The elbow motor of an industrial robot sticks out sideways, where it is knocked and collects dust. It needs a smooth hood.

Datum: the motor's axis and its mounting face.
- Motor: 150 mm square, 190 mm long, with a round cap 108 mm across that reaches 212 mm. The mounting flange is 14 mm thick, and its corners reach 101 mm from the axis
- Four M5 threads in the rear face, at 190 mm: (±56.3, ±32.5) mm
- Two lead sockets point to −x, their mouths at x = −87, y = ±20, 168 mm from the mounting face; the leads must be fitted and removed freely
- The arm's housing runs alongside at y = −80, as far as 110 mm from the mounting face
- Surroundings: fume, metal dust, splashes, knocks
- White, like the arm; 200 a year

Knocks ask for a tough skin, so I choose polycarbonate, 3 mm thick. Injection moulding gives the screw wells and both openings in one shot. The mould is dear for 200 a year, and I accept that for a hood without joints.

The hood is an eight-sided bell, 196 mm across, from 4 to 219 mm above the mounting face. It clears the flange's corners by about 4 mm and the motor's cap by 4 mm. It stands on the motor's rear face at the floors of four wells, so the screws clamp plastic against metal and bend nothing.

The side toward the arm is open only as far as 115 mm, because the arm covers it to 110 mm. With this side open to the hood's end, the last 109 mm would look up when the forearm is level, and dust and splashes would fall in on the motor. So the 3 mm wall runs across from 115 mm to the end. It stops 5 mm short of the arm, and what falls through that slit still reaches the motor. The opening's corners are rounded, as polycarbonate cracks from sharp ones. A slot on the −x side, 88 mm wide at the rim, lets the leads out. Walls lean 1° for the pull. The edges of both openings run at 3° or more to it, so the core can shut against the cavity without rubbing.

The part in CadQuery (millimetres):

```python
"""Motor cover. A hood along z, the elbow motor's axis; the motor's mounting face lies on z = 0."""

import math
import cadquery as cq

CLEAR = {3: 3.4, 4: 4.5, 5: 5.5, 6: 6.6, 8: 9, 10: 11, 12: 13.5, 16: 18.5}


def polar(radius, angle):
    return radius * math.cos(math.radians(angle)), radius * math.sin(math.radians(angle))


def both(spots):
    """Each spot and its twin on the other side of the first coordinate's zero."""
    return [(side * u, v) for u, v in spots for side in (-1, 1)]


MAIN_MOTOR_LENGTH = 190
MOTOR_COVER_HALF, MOTOR_COVER_BEVEL, MOTOR_COVER_FROM, MOTOR_COVER_TO = 98, 43, 4, 219
MOTOR_COVER_WALL, MOTOR_COVER_DRAFT, MOTOR_COVER_TOP, MOTOR_COVER_SLOT = 3, 1, 70, 88
MOTOR_COVER_TOP_LEAN, MOTOR_COVER_SLOT_LEAN = 2, 3  # the edges of both openings run at 3 degrees or more to the pull, for the mould's shut-offs
MOTOR_COVER_TOP_END = 115  # the arm covers the open side to 110; from here the wall runs across
MOTOR_COVER_HOLES = both([polar(65, -30), polar(65, 30)])


def outline(corners):
    """A closed outline through corners (u, v) or (u, v, radius)."""
    spots = [corner[:2] for corner in corners]
    sketch = cq.Sketch().polygon(spots + spots[:1])
    for corner in corners:
        if len(corner) == 3:
            u, v, radius = corner
            sketch = sketch.vertices(cq.selectors.NearestToPointSelector((u, v, 0))).fillet(radius).reset()
    return sketch


def octagon(half_u, half_v, bevel, radius):
    quarter = [(half_u, half_v - bevel), (half_u - bevel, half_v)]
    half = quarter + [(-u, v) for u, v in quarter[::-1]]
    return [(s * u, s * v, radius) for s in (1, -1) for u, v in half]


def motor_cover_form(wall):
    """The hood's outside, with a well for each screw; with a wall, the room inside."""
    half, end = MOTOR_COVER_HALF - wall, MOTOR_COVER_TO - wall
    floor, slope = MAIN_MOTOR_LENGTH + MOTOR_COVER_WALL - wall, math.tan(math.radians(MOTOR_COVER_DRAFT))
    form = (
        cq.Workplane("XY", origin=(0, 0, MOTOR_COVER_FROM))
        .placeSketch(outline(octagon(half, half, MOTOR_COVER_BEVEL - 0.6 * wall, 24 - wall)))
        .extrude(end - MOTOR_COVER_FROM, taper=MOTOR_COVER_DRAFT)
        .faces(">Z").edges().fillet(6 - wall)
    )
    profile = [
        (0, floor),
        (5.5 + wall, floor, 1.2 + wall),
        (5.5 + wall + slope * (end - floor), end, 1.5 * MOTOR_COVER_WALL - wall),
        (12, end),
        (12, end + 1),
        (0, end + 1),
    ]
    well = cq.Workplane("XZ").placeSketch(outline(profile)).revolve(360, (0, 0, 0), (0, 1, 0))
    for x, y in MOTOR_COVER_HOLES:
        form = form.cut(well.translate((x, y, 0)))
    return form


def motor_cover_openings():
    """The opening toward the arm housing, which ends just past it, and the slot for the leads."""
    half, reach = MOTOR_COVER_SLOT / 2, 2 * MOTOR_COVER_HALF
    top = MOTOR_COVER_TOP + MOTOR_COVER_TOP_END * math.tan(math.radians(MOTOR_COVER_TOP_LEAN))
    end = half - MAIN_MOTOR_LENGTH * math.tan(math.radians(MOTOR_COVER_SLOT_LEAN))
    side = cq.Workplane("YZ", origin=(-reach, 0, 0))
    arm = side.placeSketch(
        outline([(-MOTOR_COVER_TOP, 0), (-top, MOTOR_COVER_TOP_END, 6), (-reach, MOTOR_COVER_TOP_END), (-reach, 0)])
    ).extrude(2 * reach)
    leads = cq.Workplane("YZ", origin=(-reach, 0, 0)).placeSketch(
        outline([(-half, 0), (half, 0), (end, MAIN_MOTOR_LENGTH, 15), (-end, MAIN_MOTOR_LENGTH, 15)])
    ).extrude(12 - MOTOR_COVER_HALF + reach)
    return arm, leads


cover = motor_cover_form(0).cut(motor_cover_form(MOTOR_COVER_WALL))
for opening in motor_cover_openings():
    cover = cover.cut(opening)

result = (
    cover.copyWorkplane(cq.Workplane("XY", origin=(0, 0, MOTOR_COVER_TO)))
    .pushPoints(MOTOR_COVER_HOLES)
    .hole(CLEAR[5])
)
```
